A belt-driven linear axis needs an end block that holds its pulley and bolts to a beam 120 mm wide and 76 mm high. Measured from the beam's end face, centre line and underside, the pulley's cross shaft lies 50 mm out and 52 mm up; its two 47 × 9 mm bearings span 51 to 42 mm on the belt side and 6 mm on that side to 3 mm beyond centre, and the 30 mm belt, 24 mm off centre, wraps it to 42.1 mm diameter between 41 mm discs. The beam has M6 threads at 0 and ±40 mm, 10 mm up, and at ±40 mm, 24 mm up; two 6 mm dowels stand 6 mm out of its end at ±20 mm, 24 mm up. Either side may take a drive with a 59 mm spigot, 2 mm long, and M6 screws on 64 × 54 mm about the shaft, and a bracket bolts underneath by four M6 on a 40 mm square centred 60 mm out. A side left unused is closed by a cap with a 58.7 mm rim and a 47.3 mm skirt that is pressed in and reaches 6 mm deep. A 12 mm buffer with an M4 stud faces along the beam, 52 mm off centre on the belt side and 86 mm up, and the outer end takes two earth lugs on M6 screws at ±20 mm, 24 mm up. The belt pulls 1,150 N above its preload; 600 are needed a year.

The shaft's bearings must line up, so I mill the block from 6061-T6 and bore both seats in one stroke. The 47.02 mm bore runs in from the belt side to a shoulder, and the pulley slides in complete with bearings and 41 mm discs. A ring groove holds it, with 0.2 mm of end float, half at the shoulder and half in the groove, so that the ring can't preload the bearings.

A 35 mm pocket, open at the top and toward the beam, takes the belt; its floor lies 1.45 mm under the belt. Grooves and a notch in its walls hold a snap-on cover.

Five long M6 screws pass through the whole block, so the belt's pull clamps it to the beam. The upper hole on the belt side leaves only 1 mm under the bore, which I accept because it overlaps the bearing by just 1.5 mm. Both sides have the same 59 mm recess and M6 threads, so a drive fits either one.

The part in FreeCAD (millimetres):

```python
"""Left housing. x runs from its outer end to the beam's end face at x = 100; y = 0 is the beam's centre line, with the belt toward -y; z rises from the beam's underside."""

import math
import FreeCAD as App
import Part
from FreeCAD import Vector

AXIS_W = 120
LEAD_IN = 0.5
PITCH = {2.5: 0.45, 4: 0.7, 5: 0.8, 6: 1, 8: 1.25}
TAP_DRILL = {4: 3.3, 5: 4.2, 6: 5, 8: 6.8}
CLEAR = {4: 4.5, 5: 5.5, 6: 6.6, 8: 9}
HEAD_SEAT = {4: 8, 5: 10, 6: 11, 8: 14}
DOWEL_DEPTH = 8
DOWEL_LOOSE = 6.2
BELT_Y = -24
PULLEY_X, PULLEY_Z = 50, 52
BEARING_OD = 47
BEARING_W = 9
SEAT_D = BEARING_OD + 0.02                      # G6: the outer rings stand still, and slide in by hand
END_FLOAT = 0.1                                 # at the housing's shoulder, so that the circlip can't preload the pair
BEARING_Y = (-51, -6)                           # faces toward -y
RING_GROOVE_D = 49.5
RING_GROOVE_W = 1.85
RETURN_FLOOR = 29.5
END_SCREWS = [(-40, 10), (0, 10), (40, 10), (-40, 24), (40, 24)]
END_DOWELS = [(-20, 24), (20, 24)]
HOUSING_L, HOUSING_H, CROWN_R = 100, 94, 120
RECESS_D, RECESS_DEPTH, CAP_SEAT_DEPTH, HOUSING_BORE = 59, 3, 6.5, 42
SIDE_HOLES, SIDE_THREAD = (64, 54), 11
END_SEAT_DEPTH, END_FACE_THREAD, END_RELIEF_D = 11, 11, 7       # the long holes are drilled from both ends, wider from the beam's
UNDER_HOLES, UNDER_THREAD = [(x, y) for x in (20, 60) for y in (-20, 20)], 12.5
BELT_POCKET_X, BELT_POCKET_W = 27, 35           # centre of its round end and its width
CATCH_X, CATCH_L, CATCH_Z, CATCH_H, CATCH_DEPTH, CATCH_CUTTER = 75, 16, 82.5, 3, 1, 20
BUFFER_AT = (-52, 86)
BUFFER_THREAD = 8
RIB_X = 58
NOTCH_W, NOTCH_DEPTH, NOTCH_L = 2, 4.5, 39                      # notch for the rib across the cover
UP = (0, 0, 1)


def corners(w, h):
    return [(a * w / 2, b * h / 2) for a, b in ((-1, -1), (1, -1), (1, 1), (-1, 1))]


def holes(shape, mouths, way, *steps):
    """Stepped holes; each step is (diameter, depth)."""
    for p in mouths:
        for d, depth in steps:
            shape = shape.cut(Part.makeCylinder(d / 2, depth, Vector(*p), Vector(*way)))
    return shape


def tapped(shape, mouths, way, m, depth):
    return holes(shape, mouths, way, (m, depth), (TAP_DRILL[m], depth + 3 * PITCH[m]))


def slot(start, end, w, h):
    """A slot between the centres of its round ends, extruded by h along z."""
    out = (end - start).normalize() * (w / 2)
    side = Vector(-out.y, out.x, 0)
    wire = Part.Wire([
        Part.LineSegment(start + side, end + side).toShape(),
        Part.Arc(end + side, end + out, end - side).toShape(),
        Part.LineSegment(end - side, start - side).toShape(),
        Part.Arc(start - side, start - out, start + side).toShape(),
    ])
    return Part.Face(wire).extrude(Vector(0, 0, h))


def crown(y, lift=0, end=HOUSING_L):
    """Side view, at y, of all that lies under the housing's arched top, raised by lift."""
    r, centre_z = CROWN_R + lift, HOUSING_H - CROWN_R
    outer = Vector(0, y, centre_z + math.sqrt(r ** 2 - PULLEY_X ** 2))
    top = Vector(PULLEY_X, y, HOUSING_H + lift)
    half = math.asin(PULLEY_X / r) / 2
    middle = Vector(PULLEY_X - r * math.sin(half), y, centre_z + r * math.cos(half))
    lines = Part.makePolygon([outer, Vector(0, y, 0), Vector(end, y, 0), Vector(end, y, HOUSING_H + lift), top])
    return Part.Face(Part.Wire(lines.Edges + [Part.Arc(top, middle, outer).toShape()]))


def side_holes(y):
    return [(PULLEY_X + a, y, PULLEY_Z + b) for a, b in corners(*SIDE_HOLES)]


edge, c = AXIS_W / 2, LEAD_IN
shoulder = BEARING_Y[1] + BEARING_W + END_FLOAT
bore = [(0, -edge), (RECESS_D, -edge), (RECESS_D, RECESS_DEPTH - edge), (SEAT_D + 2 * c, RECESS_DEPTH - edge),
        (SEAT_D, RECESS_DEPTH - edge + c), (SEAT_D, BEARING_Y[0] - RING_GROOVE_W), (RING_GROOVE_D, BEARING_Y[0] - RING_GROOVE_W),
        (RING_GROOVE_D, BEARING_Y[0]), (SEAT_D, BEARING_Y[0]), (SEAT_D, shoulder), (HOUSING_BORE, shoulder),
        (HOUSING_BORE, edge - CAP_SEAT_DEPTH), (SEAT_D, edge - CAP_SEAT_DEPTH), (SEAT_D, edge - RECESS_DEPTH - c),
        (SEAT_D + 2 * c, edge - RECESS_DEPTH), (RECESS_D, edge - RECESS_DEPTH), (RECESS_D, edge), (0, edge)]

housing = crown(-edge).extrude(Vector(0, AXIS_W, 0))

# Belt pocket, the grooves that the cover snaps into and the notch for its rib
housing = housing.cut(slot(Vector(BELT_POCKET_X, BELT_Y, RETURN_FLOOR),
                           Vector(BELT_POCKET_X + HOUSING_L, BELT_Y, RETURN_FLOOR), BELT_POCKET_W, HOUSING_H))
catch_l, catch_w = CATCH_L + CATCH_CUTTER, BELT_POCKET_W + 2 * CATCH_DEPTH
catch = Part.makeBox(catch_l, catch_w, CATCH_H, Vector(CATCH_X - catch_l / 2, BELT_Y - catch_w / 2, CATCH_Z))
catch = catch.makeFillet(CATCH_CUTTER / 2, [e for e in catch.Edges if e.BoundBox.ZLength > CATCH_H / 2])
housing = housing.cut(catch)
reach = (NOTCH_L - NOTCH_W) / 2
housing = housing.cut(slot(Vector(RIB_X, BELT_Y - reach, HOUSING_H),
                           Vector(RIB_X, BELT_Y + reach, HOUSING_H), NOTCH_W, -NOTCH_DEPTH))

# Bearing seats, ring groove and the recesses for a cap or a drive
points = [Vector(PULLEY_X + d / 2, y, PULLEY_Z) for d, y in bore]
profile = Part.Face(Part.makePolygon(points + points[:1]))
housing = housing.cut(profile.revolve(Vector(PULLEY_X, 0, PULLEY_Z), Vector(0, 1, 0), 360))

for side in (-1, 1):
    housing = tapped(housing, side_holes(side * edge), (0, -side, 0), 6, SIDE_THREAD)
housing = holes(housing, [(0, y, z) for y, z in END_SCREWS], (1, 0, 0), (HEAD_SEAT[6], END_SEAT_DEPTH), (CLEAR[6], HOUSING_L))
housing = holes(housing, [(HOUSING_L, y, z) for y, z in END_SCREWS], (-1, 0, 0), (END_RELIEF_D, HOUSING_L / 2))
housing = tapped(housing, [(0, y, z) for y, z in END_DOWELS], (1, 0, 0), 6, END_FACE_THREAD)
housing = holes(housing, [(HOUSING_L, y, z) for y, z in END_DOWELS], (-1, 0, 0), (DOWEL_LOOSE, DOWEL_DEPTH))
housing = tapped(housing, [(HOUSING_L, *BUFFER_AT)], (-1, 0, 0), 4, BUFFER_THREAD)
housing = tapped(housing, [(x, y, 0) for x, y in UNDER_HOLES], UP, 6, UNDER_THREAD)

result = housing.removeSplitter()
Part.show(result)
```
